A cleaning robot's 7 kg battery, 336 mm long across the machine, 98 mm wide and 110 mm high, must rest with its underside 53.5 mm above the base plate, so that it can be slid out to the left over the drive wheel. The support stands on the flat plate, where nuts of the wheel suspension limit it to 135 mm on either side of the centre line, and two actuators leave it 195 mm fore and aft. It has to keep the battery from moving forward or back, while pads beyond its ends hold it sideways, and carry it over sills with shocks of about 3 g; the yearly need is 2,000.

Sliding sideways rules out any edge at the ends, so the battery lies on a plain table with fences only at front and rear. The table is a hat of 2 mm steel, 200 mm wide over its legs, whose feet turn outward to 122 mm from the centre, inside the nuts. Its top is 53.5 mm above the soles.

The fences are bent up from the same sheet. They stand 18 mm above the table and leave 0.75 mm on each side of the 98 mm battery, enough to slide and too little to rattle far. They are 150 mm long and stop short of the legs' bends.

A 3 g shock makes 7 × 9.81 × 3 = 206 N. Spread over the 200 mm span that is 5,150 N mm, and even without the fences' help the flat sheet sees 84 MPa. Four M4 screws go through the feet from above. Laser cutting and bending need no tool of their own.

The model, in CadQuery:

```python
"""Battery tray."""

import cadquery as cq

CLEAR = {3: 3.4, 4: 4.5, 5: 5.5, 6: 6.6}  # clearance holes, ISO 273 medium
PLATE = 2.5
SHEET = 2
BASE_Z = 112
BASE_TOP = BASE_Z + PLATE

BATTERY = (336, 98, 110)
BATTERY_Z = 168
STAND_X = 100
STAND_SCREWS = (113, 35)

INNER, OUTER = SHEET, 2 * SHEET  # bend radii


def flange(edge, top, width, height, t):
    """A flange on the edge of a plate; its outer face stands 3 t beyond that edge."""
    return (
        cq.Workplane("YZ")
        .moveTo(edge, top - t)
        .hLine(3 * t - OUTER)
        .tangentArcPoint((OUTER, OUTER))
        .vLineTo(top - t + height)
        .hLine(-t)
        .vLineTo(top + INNER)
        .tangentArcPoint((-INNER, -INNER))
        .hLineTo(edge)
        .close()
        .extrude(width / 2, both=True)
    )


def hat(width, height, span, t, depth):
    """A hat standing on its feet, depth to each side of XZ."""
    x = width / 2
    return (
        cq.Workplane("XZ")
        .moveTo(0, height)
        .hLineTo(x - OUTER)
        .tangentArcPoint((OUTER, -OUTER))
        .vLineTo(t + INNER)
        .tangentArcPoint((INNER, -INNER))
        .hLineTo(span / 2)
        .vLineTo(0)
        .hLineTo(x - t + OUTER)
        .tangentArcPoint((-OUTER, OUTER))
        .vLineTo(height - t - INNER)
        .tangentArcPoint((-INNER, INNER))
        .hLineTo(0)
        .mirrorY()
        .extrude(depth, both=True)
    )


def make_battery_tray():
    """It carries the battery above the wheels, between two fences."""
    height, edge = BATTERY_Z - BASE_TOP, BATTERY[1] / 2 + 0.75 - 2 * SHEET
    fence = flange(edge, height, 150, 20, SHEET)
    screws = (
        cq.Workplane("XY")
        .rect(2 * STAND_SCREWS[0], 2 * STAND_SCREWS[1], forConstruction=True)
        .vertices()
        .circle(CLEAR[4] / 2)
        .extrude(4, both=True)
    )
    return (
        hat(2 * STAND_X, height, 2 * STAND_SCREWS[0] + 18, SHEET, edge)
        .union(fence)
        .union(fence.mirror("XZ"))
        .cut(screws)
    )


result = make_battery_tray()
```
